From one flat gearbox face hangs a whole hoist motor of about 45 kg, its weight centred some 190 mm away; this shield joins the two. Distances count from that face toward the motor. The gearbox has a 44 mm bore and takes four M8 screws at radius 64, at ±95 and ±145 degrees. The motor's housing ends at 74 mm, with a 165 mm bore and four M8 threads at radius 97 (±45 and ±135 degrees). A 25 x 52 x 15 mm ball bearing lies from 14 to 29 mm, and its outer ring must be able to slide. Windings 150 mm across reach to 35 mm. The 22 mm shaft passes into grease, which must not reach the motor. The brake's torque is 45 N m. A 9 mm motor lead has to leave through the side, toward its hole in the gearbox at radius 116 and -148 degrees (anticlockwise is plus, seen from the gearbox). Make 600 a year.

This is a bell: a flange on the housing, a neck over the windings and a thick end at the gearbox. Sand-cast A356 gives that form at 600 a year, and it is then turned all over.

The flange is 212 mm across and 12 mm thick. The neck is 176 mm outside and 156 inside, so 10 mm of wall carries the motor, and the windings keep 3 mm all round. The load is small: 45 x 9.81 x 0.19 = 84 N m. The end face has four M8 threads, 18 mm deep.

Bearing seat and housing spigot are cut in one chucking, as they set the rotor's air gap. The seat has 0.02 mm of play, so the ring slides. A 9 mm long spigot enters the gearbox; it has an O-ring groove outside and a seat for a 35 mm lip seal inside, which close both ways for grease. A 14 mm hole in the neck takes the lead and its grommet.

The part in CadQuery (millimetres):

```python
"""Drive shield. The gearbox's face is at z = 192, and the motor lies from there toward -z. Angles run anticlockwise as seen from the gearbox."""

from math import cos, radians, sin
import cadquery as cq

PITCH = {3: 0.5, 4: 0.7, 5: 0.8, 6: 1, 8: 1.25, 10: 1.5, 12: 1.75, 16: 2, 20: 2.5, 36: 4}
CLEAR = {3: 3.2, 4: 4.5, 5: 5.5, 6: 6.6, 8: 9, 10: 11, 12: 13.5, 16: 17.5}
BEARINGS = {"6204": (20, 47, 14), "6205": (25, 52, 15), "6306": (30, 72, 19), "6207": (35, 72, 17), "NJ206": (30, 62, 16), "NJ208": (40, 80, 18),
            "NJ204": (20, 47, 14), "6201": (12, 32, 10), "LR5201": (12, 35, 15.9)}
LEAD_IN = 0.5
EASY = 0.04
FLOATING = 0.02  # play of an outer ring that slides in its seat (G7)
PLATE_Y = 192
BEARING_RIB = 8
MOTOR_SEAL = (22, 35, 7)
MOTOR_SPIGOT = 44
STATOR_D = 165
HOUSING_Z = (-100, 118)
HOUSING_SCREW_R = 97
HOUSING_SCREW_ANGLES = (45, 135, 225, 315)
SHIELD_D, SHIELD_T, NECK_D, SHIELD_SPIGOT = 212, 12, 176, 4
MOTOR_SCREW_R, MOTOR_SCREW_ANGLES, MOTOR_LEAD = 64, (-145, -95, 95, 145), (-148, 146, 14)
FRONT_BEARING_Z = 163


def polar(r, *angles):
    return [(r * cos(radians(a)), r * sin(radians(a))) for a in angles]


MOTOR_SCREWS, HOUSING_SCREWS = polar(MOTOR_SCREW_R, *MOTOR_SCREW_ANGLES), polar(HOUSING_SCREW_R, *HOUSING_SCREW_ANGLES)


def half_section(corners):
    """The section of a round piece, from (diameter, height) corners. A corner (diameter, height, c) is chamfered by c."""
    points = [cq.Vector(c[0] / 2, c[1]) for c in corners]
    section = []
    for k, (corner, p) in enumerate(zip(corners, points)):
        if len(corner) > 2:
            back, ahead = points[k - 1] - p, points[(k + 1) % len(points)] - p
            section += [p + back.normalized() * corner[2], p + ahead.normalized() * corner[2]]
        else:
            section.append(p)
    return [(p.x, p.y) for p in section]


SPIGOT_TOP, O_RING_Z = PLATE_Y + 9, (PLATE_Y + 3, PLATE_Y + 5.65)


def drive_shield_section():
    _, d, w = BEARINGS["6205"]
    foot = HOUSING_Z[1]
    start = foot - SHIELD_SPIGOT
    spigot, groove = MOTOR_SPIGOT - EASY, MOTOR_SPIGOT - 3.2
    seat, rib = d + FLOATING, d - BEARING_RIB
    seat_top, seal_z = FRONT_BEARING_Z + w, SPIGOT_TOP - MOTOR_SEAL[2]
    outside = [
        (STATOR_D - EASY, start, LEAD_IN), (STATOR_D - EASY, foot),
        (SHIELD_D, foot, LEAD_IN), (SHIELD_D, foot + SHIELD_T, LEAD_IN),
        (NECK_D, foot + SHIELD_T), (NECK_D, PLATE_Y, LEAD_IN),
        (spigot, PLATE_Y), (spigot, O_RING_Z[0], LEAD_IN),
        (groove, O_RING_Z[0]), (groove, O_RING_Z[1]),
        (spigot, O_RING_Z[1], LEAD_IN), (spigot, SPIGOT_TOP, LEAD_IN),
    ]
    inside = [
        (STATOR_D - 9, start, LEAD_IN), (STATOR_D - 9, FRONT_BEARING_Z - 1),
        (seat, FRONT_BEARING_Z - 1, LEAD_IN), (seat, seat_top),
        (rib, seat_top), (rib, seat_top + 1),
        (30, seat_top + 1, LEAD_IN), (30, seal_z, LEAD_IN),
        (MOTOR_SEAL[1], seal_z), (MOTOR_SEAL[1], SPIGOT_TOP, LEAD_IN),
    ]
    return half_section(outside + inside[::-1])


def drill(points, z, d, depth):
    return cq.Workplane("XY", origin=(0, 0, z)).pushPoints(points).circle(d / 2).extrude(-depth)


def tap(points, z, d, depth):
    """Blind tapped holes, drilled three pitches deeper."""
    return drill(points, z, d, depth).union(drill(points, z, d - PITCH[d], depth + 3 * PITCH[d]))


lead_angle, lead_z, lead_d = MOTOR_LEAD
lead_at, lead_way = polar(NECK_D / 2, lead_angle)[0], polar(-1, lead_angle)[0]
lead_hole = (
    cq.Workplane(cq.Plane(origin=(*lead_at, lead_z), xDir=(0, 0, 1), normal=(*lead_way, 0)))
    .circle(lead_d / 2)
    .extrude(14)
)

shield = (
    cq.Workplane("XZ")
    .polyline(drive_shield_section())
    .close()
    .revolve(360, (0, 0, 0), (0, 1, 0))
    .cut(drill(HOUSING_SCREWS, HOUSING_Z[1] + SHIELD_T, CLEAR[8], SHIELD_T))
    .cut(tap(MOTOR_SCREWS, PLATE_Y, 8, 18))
    .cut(lead_hole)
)

result = shield
```
